- Holds the foot of a robot's rear skirt shell to the steel foot plate inside it. The shell is screwed on from outside and comes off for service.
- Datum: foot plate's top; distances run back from the robot's centre.
- Shell: 3 mm ABS. 15 mm above the plate its outside is an oval, 251 mm to each side at 45 mm back, and 255 mm back in the middle (exponent 1.8). It leans inward by about 16° there.
- Four M4 screws come through the shell 15 mm up, 50 and 145 mm to each side of the middle, square to its skin.
- Foot plate: two M4 threads, 110 mm to each side, 160 mm back. Its edge lies 175 mm back there.
- Load: 75 N when someone drags the robot by its skirt.
- 150 a year.

The seat is curved in two directions and the four screws all point different ways. Folded metal would need a separate tab for each screw, so I print one piece in PA12, which needs no tool at 150 a year.

A rail 330 mm wide, 30 mm high and 10 mm thick follows the shell's inner face, so the shell is backed along its foot and not only at the screws. Each screw gets a 5 mm hole, 7.5 mm deep, for a melted-in M4 insert; these survive repeated removal better than threads in nylon.

Two legs, 20 mm wide and 8.5 mm thick, run forward from the rail to the plate's threads. Their front ends lie flat on the plate; from its edge to the rail they span about 40 mm free. A pull on the skirt puts about 38 N on each. It acts 15 mm up, 10.75 mm above the leg's middle, so it bends the legs more than it stretches them: 38 × 10.75 / (20 × 8.5² / 6) = 1.7 MPa from bending and 38 / (20 × 8.5) = 0.2 MPa from tension. Printed PA12 breaks at about 45 MPa, so 1.9 MPa is little.

The model, in CadQuery:

```python
"""Rear skirt lug. The skirt's rear half is screwed to it from outside.
z runs up from the floor, so the foot plate's top lies in z = 260; y runs back from the robot's centre."""

import math
import cadquery as cq

CLEAR = {2: 2.4, 2.5: 2.9, 3: 3.4, 4: 4.5, 5: 5.5, 6: 6.6, 8: 9}  # ISO 273 clearance holes

AXIS_Y = 45  # where the skirt's front and rear halves meet
WALL = 3
SEAM = 0.8
BASE_R = 274
HEM_LEDGE = 246
HEM_TOP = 256
BAND_LOW = 812
BAND_LAP = 5
WAIST = (126, -73, 155, 2.1)
# z, half width, front, rear, n of the rear half
SKIRT_ROWS = [(HEM_LEDGE, 261, -263, 263, 1.8), (275, 251, -250, 255, 1.8), (330, 228, -223, 239, 1.8),
              (430, 191, -172, 210, 1.85), (530, 163, -133, 190, 1.9), (640, 141, -101, 173, 2),
              (730, 130, -83, 162, 2.1), (BAND_LOW + BAND_LAP, *WAIST)]
FRAME_T = 4
FOOT_Y = 20
FOOT_TOP = HEM_TOP + FRAME_T
SKIRT_LUG, LUG_LEG = (330, 10, 30), (20, 8.5)  # width, thickness and height of its rail; width and thickness of its legs
LUG_SCREWS = [(x, FOOT_Y + 280 / 2) for x in (-220 / 2, 220 / 2)]
SKIRT_SCREWS = [(x, FOOT_TOP + SKIRT_LUG[2] / 2) for x in (-145, -50, 50, 145)]  # x, z


def section(z, w, rear, n, mid, slope, spans=12):
    """The outline of the rear half at height z: w to each side at y = mid, and back to rear. n: 2 an ellipse, 3 full, 6 nearly square. It leans in from mid by slope, the draft."""
    deep = rear - mid
    lean = min(slope * deep, 0.6 * w)
    turns = [k * math.pi / 400 for k in range(401)]
    rise = [abs(math.sin(t)) ** (2 / n) if 0 < k < 400 else 0 for k, t in enumerate(turns)]
    fine = [cq.Vector((w - lean * r) * math.copysign(abs(math.cos(t)) ** (2 / n), math.cos(t)), mid + deep * r, z) for t, r in zip(turns, rise)]
    run = [0]
    for a, b in zip(fine, fine[1:]):
        run.append(run[-1] + (b - a).Length)
    points = [fine[0]]
    for k in range(1, spans):
        s = run[-1] * k / spans
        i = max(j for j, r in enumerate(run) if r <= s)
        points.append(fine[i] + (fine[i + 1] - fine[i]) * ((s - run[i]) / (run[i + 1] - run[i])))
    points.append(fine[-1])
    ways = [cq.Vector(-lean, way * deep, 0).normalized() * (run[-1] / spans) for way in (1, -1)]
    curve = cq.Edge.makeSpline(points, tangents=ways, parameters=list(range(spans + 1)), scale=False)
    return cq.Wire.assembleEdges([curve, cq.Edge.makeLine(cq.Vector(-w, mid, z), cq.Vector(w, mid, z))])


def even(rows, count=50):
    """Rows at even steps, on curves that pass through the given ones and never overshoot them: a loft through uneven sections bulges."""
    steps = [math.hypot(b[0] - a[0], max(abs(v - u) for u, v in zip(a[1:4], b[1:4]))) for a, b in zip(rows, rows[1:])]
    rates = [[(v - u) / h for u, v in zip(a, b)] for a, b, h in zip(rows, rows[1:], steps)]
    slopes = [rates[0], *([2 * p * q / (p + q) if p * q > 0 else 0 for p, q in zip(a, b)] for a, b in zip(rates, rates[1:])), rates[-1]]
    out = []
    for i in range(count):
        s, k = i * sum(steps) / (count - 1), 0
        while k < len(steps) - 1 and s > steps[k]:
            s, k = s - steps[k], k + 1
        t, h = s / steps[k], steps[k]
        out.append([(1 + 2 * t) * (1 - t) ** 2 * a + t * (1 - t) ** 2 * h * p + t * t * (3 - 2 * t) * b + t * t * (t - 1) * h * q
                    for a, b, p, q in zip(rows[k], rows[k + 1], slopes[k], slopes[k + 1])])
    return out


def inset(rows, wall):
    """Rows of the room inside that wall, which runs 1 past both open ends."""
    out = []
    for k, (z, w, front, rear, n) in enumerate(rows):
        a, b = rows[max(k - 1, 0)], rows[min(k + 1, len(rows) - 1)]
        dw, df, dr = (wall * math.hypot(1, (b[i] - a[i]) / (b[0] - a[0])) for i in (1, 2, 3))
        out.append((z, w - dw, front + df, rear - dr, n))

    def beyond(a, b):
        return (*(p + (p - q) / abs(b[0] - a[0]) for p, q in zip(a[:4], b)), a[4])

    return [beyond(out[0], out[1]), *out[1:-1], beyond(out[-1], out[-2])]


def skirt_half(wall=0, draft=1.5):
    """The skirt's rear half as a smooth solid. With wall: the room inside, which reaches 1 past the seam."""
    rows = even(inset(SKIRT_ROWS, wall) if wall else SKIRT_ROWS)
    mid = AXIS_Y + SEAM / 2 - bool(wall)
    wires = []
    for k, (z, w, _, rear, n) in enumerate(rows):
        a, b = rows[max(k - 1, 0)], rows[min(k + 1, len(rows) - 1)]
        steep = min(math.hypot(1, (b[1] - a[1]) / (b[0] - a[0])), 4)
        wires.append(section(z, w, rear, n, mid, math.tan(math.radians(draft)) * steep))
    return cq.Solid.makeLoft(wires)


def skirt_screw_plane(skirt, x, z):
    """The plane on the skirt's outside where a screw enters; its normal points inward."""
    line = cq.Edge.makeLine(cq.Vector(x, AXIS_Y, z), cq.Vector(x, BASE_R, z))
    at = max((v.Center() for v in line.intersect(skirt).Vertices()), key=lambda p: p.y)
    skin = max(skirt.Faces(), key=lambda f: f.Area())
    return cq.Plane(origin=at, normal=skin.normalAt(at) * -1)


def skirt_lug():
    """A rail along the foot of the skirt's rear half, on two legs that are screwed to the foot plate."""
    (width, thick, high), (leg_w, leg_t) = SKIRT_LUG, LUG_LEG
    legs = (
        cq.Workplane("XY", origin=(0, -leg_w / 2, FOOT_TOP))
        .pushPoints(LUG_SCREWS)
        .box(leg_w, BASE_R, leg_t, centered=(True, False, False))
    )
    holes = cq.Workplane("XY", origin=(0, 0, FOOT_TOP)).pushPoints(LUG_SCREWS).circle(CLEAR[4] / 2).extrude(leg_t)
    return (
        cq.Workplane("XY", origin=(0, AXIS_Y + thick, FOOT_TOP))
        .box(width, 2 * BASE_R, high, centered=(True, False, False))
        .cut(skirt_half(WALL + thick))
        .union(legs)
        .intersect(skirt_half(WALL))
        .cut(holes)
    )


skirt = skirt_half()
SKIRT_SEATS = [skirt_screw_plane(skirt, x, z) for x, z in SKIRT_SCREWS]

result = skirt_lug()
for plane in SKIRT_SEATS:
    result = result.cut(cq.Workplane(plane).circle(5 / 2).extrude(WALL + 7.5))
```
